- Job: one of four feet under a floor-standing robot of about 220 kg. It ties a levelling stud to the floor.
- Datum: the stud's axis at floor level; x points outward from the robot.
- The stud is M16, upright, and must not turn while its nuts are adjusted. The lowest nut's underside is 18 mm above the floor.
- A cover hangs down to 30 mm above the floor, with its outer face at x = 40 mm.
- The fitter must be able to raise the corner, and to fix it with an M8 floor anchor, from outside the cover.
- Load at the stud: 3 kN down, 1 kN up, with the jolts of the robot's stops included.
- Oily factory floor.
- 1,200 a year.

The foot has to fit under the stud's nut, so I use 15 mm plate, which leaves 3 mm. That thickness also gives the M16 thread a full nut's length, and the stud can be locked in it.

What the fitter needs for raising and anchoring lies beyond the cover. Two M12 threads for jack screws and a 9 mm anchor hole between them sit at x = 62 mm, 22 mm outside the cover's face, so a key comes straight down on them. The plate runs from x = -19 to 81 mm and is 100 mm wide.

When the stud pulls up with 1 kN, the line of holes sees 62 N m. With the holes taken out, 67 mm of width remains: 62,000/(67 x 15²/6) = 25 MPa, low for S235. The plate then pries on its outer edge, 19 mm beyond the anchor, so the anchor can see 1 + 62/19 = 4.3 kN. Choose an M8 anchor that is rated for this in the floor at hand.

The foot must not stay on its jack screws when the robot runs. They bear 62 mm from the stud, so 3 kN down would bend the stud with 186 N m: 186,000/(π x 13.55³/32) = 760 MPa, above the 640 MPa at which even an 8.8 stud yields. With the robot at rest, half its weight on this corner makes 67 N m and 270 MPa, which an 8.8 stud bears. Plain 4.6 rod yields at 240 MPa, so I ask the stud's designer for an M16 stud of class 8.8. So the fitter raises the corner at rest, packs slotted steel shims between the jack screws under the plate's whole length, since its outer edge must bear for the anchor's 4.3 kN to hold, backs the jack screws off and only then tightens the anchor. A set of these shims goes out with each foot. They are 100 mm long and 45 mm wide, since the jack screws leave 48 mm between them. A slot 10 mm wide and 86 mm long, open at the inner end, lets them slide in from outside the cover, round the anchor.

The outline is cut by laser from plate. The holes are drilled, since three are threaded, and the foot is painted against the wet floor.

The part in CadQuery (millimetres):

```python
"""Foot."""

import cadquery as cq

FOOT_T, FOOT_W, FOOT_IN, FOOT_OUT, FOOT_HOLE_X, FOOT_JACK_Y, FOOT_ANCHOR = 15, 100, 19, 81, 62, 30, 9


def make_foot():
    return (
        cq.Workplane("XY")
        .center((FOOT_OUT - FOOT_IN) / 2, 0)
        .rect(FOOT_IN + FOOT_OUT, FOOT_W)
        .extrude(FOOT_T)
        .edges("|Z")
        .fillet(3)
        .faces(">Z")
        .workplane(origin=(0, 0, FOOT_T))
        .hole(16)
        .pushPoints([(FOOT_HOLE_X, -FOOT_JACK_Y), (FOOT_HOLE_X, FOOT_JACK_Y)])
        .hole(12)  # jack screws, to raise the foot at rest; shims bear it when the robot runs
        .pushPoints([(FOOT_HOLE_X, 0)])
        .hole(FOOT_ANCHOR)
    )


result = make_foot()
```
